Two push buttons on the front of a circuit breaker, one to open it and one to close it, must work by finger even when the control supply is dead. They differ only in colour. Distances are from the rear face of the collar in the front panel that guides the button.

- The collar's opening is 24.5 square at the rear and narrows forward by 0.5° a side. The panel's front lies 18 ahead.
- The button's face should stand 5 behind the panel's front, so that nobody leans on it by accident.
- It is pushed in by 10, until it meets a steel stop 12 behind the collar. It must not fall out forward.
- It moves a knurled steel rod, 6 in diameter, whose front end is 9 ahead of the collar's rear face. The rod needs 16 N, and springs return it.
- Flame-retardant, for 10,000 operations.
- 2,400 a year, half of each colour.

At 2,400 a year, one mould run in two colours serves both buttons. ABS V0 is flame-retardant and tough enough for a finger's push.

The button is a hollow cap, open at the back, so it leaves a plain two-part mould without slides. It is 24 square and 13 long, which puts its face 5 behind the panel's front. Its sides have the same 0.5° draft as the opening, so the gap at rest is an even 0.25. Pushing it in only widens that gap.

A flange 28 square at the back laps the collar by 1.75 on each side and keeps the button in. It is 2 thick, which leaves exactly 10 to the steel stop.

The walls are 2 and the face 2.4, close enough to cool evenly. A central boss takes the rod. Its moulded hole has to taper, and a taper would grip the rod at one end only. It is therefore cored small and drilled to 5.9, giving the 6 mm knurl 11 of parallel grip.

The part in FreeCAD (millimetres):

```python
"""Open button. From the back of its collar; the flange keeps it behind the fascia."""

from math import radians, sqrt, tan

import FreeCAD as App
import Part
from FreeCAD import Vector

BUTTON_SIZE = 24
BUTTON_FACE = -7
BUTTON_COLLAR = 6
PUSH_ROD_SEAT = 5.9
PUSH_ROD_Y = BUTTON_FACE + 4
DRAFT = 1
Y_AXIS = Vector(0, 1, 0)


def window(size, r, y):
    """A square wire with rounded corners, across the Y axis."""
    h = size / 2
    c = h - r
    m = c + r / sqrt(2)
    ends = [(-c, -h), (c, -h), (h, -c), (h, c), (c, h), (-c, h), (-h, c), (-h, -c)]
    crowns = [(m, -m), (m, m), (-m, m), (-m, -m)]
    p = [Vector(x, y, z) for x, z in ends]
    edges = []
    for i, (x, z) in enumerate(crowns):
        a, b, after = p[2 * i], p[2 * i + 1], p[(2 * i + 2) % 8]
        edges.append(Part.LineSegment(a, b).toShape())
        edges.append(Part.Arc(b, Vector(x, y, z), after).toShape())
    return Part.Wire(edges)


def pad(size, r, start, end, draft):
    """The window extruded along Y; with draft it narrows toward the end."""
    inset = abs(end - start) * tan(radians(draft))
    return Part.makeLoft([window(size, r, start), window(size - 2 * inset, r - inset, end)], True, True)


def level_edges(part, y):
    """The edges that lie in a plane across the Y axis."""
    return [e for e in part.Edges if all(abs(v.Y - y) < 0.01 for v in e.Vertexes)]


def button_moulding():
    face, cored = BUTTON_FACE - BUTTON_COLLAR, 2.75
    floor = face + 2.4
    part = pad(BUTTON_SIZE, 2, 0, face, DRAFT / 2)
    flange = Part.Face(window(BUTTON_SIZE + 4, 3, 0)).extrude(Vector(0, 2, 0))
    part = part.fuse(flange).removeSplitter()
    part = part.cut(pad(BUTTON_SIZE - 4, 1, 2, floor, DRAFT / 2))

    base = Vector(0, floor, 0)
    tube = Part.makeCone(4.25, 4.1, 2 - floor, base, Y_AXIS)
    tube = tube.cut(Part.makeCone(cored, cored + 0.12, 2 - floor, base, Y_AXIS))
    part = part.fuse(tube).removeSplitter()
    return part.makeFillet(0.5, level_edges(part, floor))


seat = Part.makeCylinder(PUSH_ROD_SEAT / 2, 20, Vector(0, PUSH_ROD_Y - BUTTON_COLLAR, 0), Y_AXIS)

result = button_moulding().cut(seat)
Part.show(result)
```
